Part of a pump's flow, at up to 0.35 bar, is to keep a 3 L cooling bath turning, using no more than 2 L/min. The fitting passes through the 1 mm stainless floor of a tank of 160 mm bore and is welded there, 62 mm from the axis. Heights count from the floor's inner face: a cooling coil's lowest turn begins at +36 mm, foam surrounds the fitting down to −40 mm, and below the foam a hose of 10 mm bore must be clamped over 20 mm. The coolant is water with glycol or ethanol, down to −20 °C; 1,500 a year.

One turned piece can be hose stub, wall passage and nozzle, so only one weld is needed. Stainless 304 matches the tank and resists the coolant. It is turned from 12 mm bar, 79 mm long, and drilled 8 mm from below, with the upper end left closed.

A single 2.5 mm hole in the side is the nozzle. At 0.35 bar it passes 4.9 mm² × 8.3 m/s × 0.7 for the hole's losses = 1.7 L/min. It lies 8 mm above the floor, and the fitting is welded in with the hole facing along the tank's wall, so the jet swirls the bath. The top stands 16 mm above the floor, 20 mm below the coil.

The lower 22 mm form the stub. A 12 mm crest stretches the 10 mm hose, and the clip sits behind it on a neck of 10.8 mm, where 1.4 mm of wall remains.

CAD program (build123d, mm):

```python
"""Stirring jet. Upright, with z = 0 at the stub's lower end; the inner face of the tank's floor lies at z = 63."""

from build123d import *

STUB_NECK = [(5.1, 0), (6, 3), (6, 5), (5.4, 6), (5.4, 21), (6, 22)]
JET_LENGTH = 79
JET_BORE = 8
JET_DEPTH = 74
JET_HOLE = 2.5
JET_HOLE_AT = 71
STUB_TUBE = (12, 1.5)
X = Vector(1, 0, 0)
Z = Vector(0, 0, 1)


def facing(point, way):
    return Plane(Vector(point), z_dir=way).location


def holes(d, points, way=Z, shift=(0, 0, 0)):
    """Holes through the sheet that lies at each point."""
    with Locations(*[facing(Vector(p) + shift, way) for p in points]):
        Cylinder(d / 2, 10, mode=Mode.SUBTRACT)


def turned(*points):
    """A body of revolution from (radius, z) corners."""
    with BuildPart() as part:
        with BuildSketch(Plane.XZ):
            Polygon(*points, align=None)
        revolve(axis=Axis.Z)
    return part.part


r, bore = STUB_TUBE[0] / 2, JET_BORE / 2
with BuildPart() as jet:
    add(turned((bore, 0), *STUB_NECK, (r, JET_LENGTH - 1), (r - 1, JET_LENGTH), (0, JET_LENGTH), (0, JET_DEPTH + 1.45), (bore, JET_DEPTH)))
    holes(JET_HOLE, [(r, 0, JET_HOLE_AT)], X)

result = jet.part
```
